A hydraulic damper in an artificial shin swings on two of these, one from each side; a sprung piston fills its middle, so nothing can run through. Depths are from the outer face of the frame's insert.
- The insert is threaded M10 × 1 for the first 8.5, then bored 8 from depth 10 to its inner face at 17.4.
- The damper's PTFE-lined bush, bore 8.02, lies from depth 17.5 to 25.5. Behind it is solid metal.
- Each side carries 3.6 kN at most, across the pin, while the damper swings through about 18°.
- It is fitted and removed from outside. A rubber cover lies over it, so nothing may stand more than 3 proud.
- Water gets in.
- Yearly need: 2,000.

The pin is a short cantilever. Its load acts near the middle of the bush, about 3.9 mm beyond the insert's inner face: 3.6 kN × 3.9 mm = 14 Nm, or 280 MPa in an 8 mm journal. Stainless 420 at 45 HRC carries that with ease, gives the bush a hard face and stands water.

It is turned from bar, and the journal is ground after hardening to 7.97, a close running fit in both insert and bush. The same journal fills the plain bore behind the thread, so the M10 × 1 thread only holds the pin in and takes no side load. But the damper rocks on the pin at every step, and nothing in the pin's shape keeps it from unscrewing, which would let the knee give way. So its thread is set in medium-strength threadlocker, which a hexagon key can still undo, and afresh each time the pin is refitted. Threadlocker cures slowly on stainless steel, so the thread is wiped with activator first.

The tip stops at depth 25, half a millimetre short of the bush's end, so it can't bottom. That leaves 7.5 mm in the bush, of which 7 bear and the last 0.5 is chamfer, so the bush sees 64 MPa. A flat 14 mm head, 2 high, seats on the insert. A 5 mm hexagon is broached 4 deep through it, since there is no height for a taller head.

The model, in OpenSCAD:

```openscad
// Pivot pin.

$fn = 96;

EDGE = 0.5;  // lead-in chamfers
SLIP = 0.03;
PIVOT_FACE = 38.5;
PIVOT_PIN_D = 8;
PIVOT_M = 10;
PIVOT_THREAD = 7;
PIVOT_HEAD = 14;
PIVOT_KEY = 5;
PIVOT_BUSH = 8;
BODY_HALF = 21;
FINE = 1;  // the thread's pitch
eps = 0.01;

// Half profiles, (radius, z), to be revolved together.
module boss(d, low, high, chamfers = [0, 0]) {
    a = chamfers[0];
    b = chamfers[1];
    r = d / 2;
    polygon([[0, low], [r - a, low], [r, low + a], [r, high - b], [r - b, high], [0, high]]);
}

// A male thread from a shoulder, with its relief and a chamfer at the tip.
module threaded(m, shoulder, tip, pitch = FINE) {
    way = sign(tip - shoulder);
    nose = 0.7 * pitch;
    relief = shoulder + way * 1.5 * pitch;
    polygon([
        [0, shoulder], [m / 2 - nose, shoulder], [m / 2 - nose, relief], [m / 2, relief],
        [m / 2, tip - way * nose], [m / 2 - nose, tip], [0, tip]
    ]);
}

// A hole down from top that ends in the drill's point.
module drilled(d, top, depth) {
    rotate_extrude()
        polygon([[0, top], [d / 2, top], [d / 2, top - depth], [0, top - depth - d / 2 * tan(20)]]);
}

PIN_TIP = BODY_HALF - PIVOT_BUSH + EDGE - PIVOT_FACE;

module hex_socket(key, top, depth) {
    translate([0, 0, top - depth])
        cylinder(d = key / cos(30), h = depth + eps, $fn = 6);
}

difference() {
    rotate_extrude()
        union() {
            boss(PIVOT_HEAD, 0, 2, [0, EDGE]);
            threaded(PIVOT_M, 0, -PIVOT_THREAD);  // set in medium-strength threadlocker, over activator
            boss(PIVOT_PIN_D - SLIP, PIN_TIP, -PIVOT_THREAD, [EDGE, 0]);
        }
    // half a facet round, so that the drill stays just inside the key's flats
    rotate([0, 0, 180 / $fn])
        drilled(PIVOT_KEY, 2, PIVOT_KEY);
    hex_socket(PIVOT_KEY, 2, PIVOT_KEY - 1);
}
```
